A key lock on a drive bay has to block the carrier's handle. Design the piece that its spindle turns.

The spindle is 6 mm in diameter with flats 4.5 mm apart, is tapped M3 in its end, and has a shoulder 8 mm across to seat against, 1.9 mm from that end. It turns 90 degrees, from straight down to pointing sideways at the handle. In the locked position a hook on the handle must be caught. The hook lies 11.4 to 14 mm from the spindle's axis, and its face is 2.8 mm behind the shoulder. Someone may tug at it with 30 N.

With the bay empty, the piece should also bar the opening, whose edge is 8.1 mm from the axis on the handle's side. Unlocked, it must leave that opening free. On the other side a steel wall stands 6.3 mm from the axis. Indoor use, 20,000 pieces a year.

A flat steel arm does the job, stamped 2 mm thick from DC01. That leaves 0.8 mm to the hook's face. The stamped edges are sharp and the steel is bare, so it is tumbled and then zinc plated.

The arm reaches 14 mm, the full width of the hook, and stands 5.9 mm into the opening when the bay is empty. It is 6 mm wide. Under 30 N at 12.7 mm from the axis, the moment where the arm leaves the hub is 30 × 7.3 = 219 N mm. With a section modulus of 4 mm³ that is 55 MPa, well within mild steel.

The hub is 11 mm across. Its 5.5 mm radius clears the steel wall by 0.8 mm at any angle, and hanging down it leaves the opening free by 2.6 mm. The double-flat hole has 0.1 mm of clearance and carries the turn, so the M3 screw only clamps. The corners between hub and arm are rounded to 1.5 mm.

CAD program (FreeCAD, mm):

```python
"""Pawl. Hangs down when unlocked; locked, it stands before the handle's hook, or bars an empty bay."""

import FreeCAD as App
import Part
from FreeCAD import Vector

SPINDLE_D = 6
SPINDLE_FLATS = 4.5
PAWL_T = 2
PAWL_REACH = 14
PAWL_W = 6
PAWL_HUB = 11


def double_d(diameter, flats):
    length = diameter + 1
    return Part.makeCylinder(diameter / 2, PAWL_T).common(
        Part.makeBox(flats, length, PAWL_T, Vector(-flats / 2, -length / 2, 0))
    )


tip_y = PAWL_W / 2 - PAWL_REACH
arm = Part.makeBox(PAWL_W, -tip_y, PAWL_T, Vector(-PAWL_W / 2, tip_y, 0))
tip = Part.makeCylinder(PAWL_W / 2, PAWL_T, Vector(0, tip_y, 0))

hub = Part.makeCylinder(PAWL_HUB / 2, PAWL_T)
hub.rotate(Vector(0, 0, 0), Vector(0, 0, 1), -90)  # seam inside the arm

pawl = hub.multiFuse([arm, tip]).removeSplitter()

# upright edges where the arm meets the hub
corners = [
    e
    for e in pawl.Edges
    if abs(e.CenterOfMass.z - PAWL_T / 2) < 1e-6
    and -PAWL_HUB / 2 < e.CenterOfMass.y < -PAWL_W / 2
]
pawl = pawl.makeFillet(1.5, corners)
pawl = pawl.cut(double_d(SPINDLE_D + 0.1, SPINDLE_FLATS + 0.1))

result = pawl
Part.show(result)
```
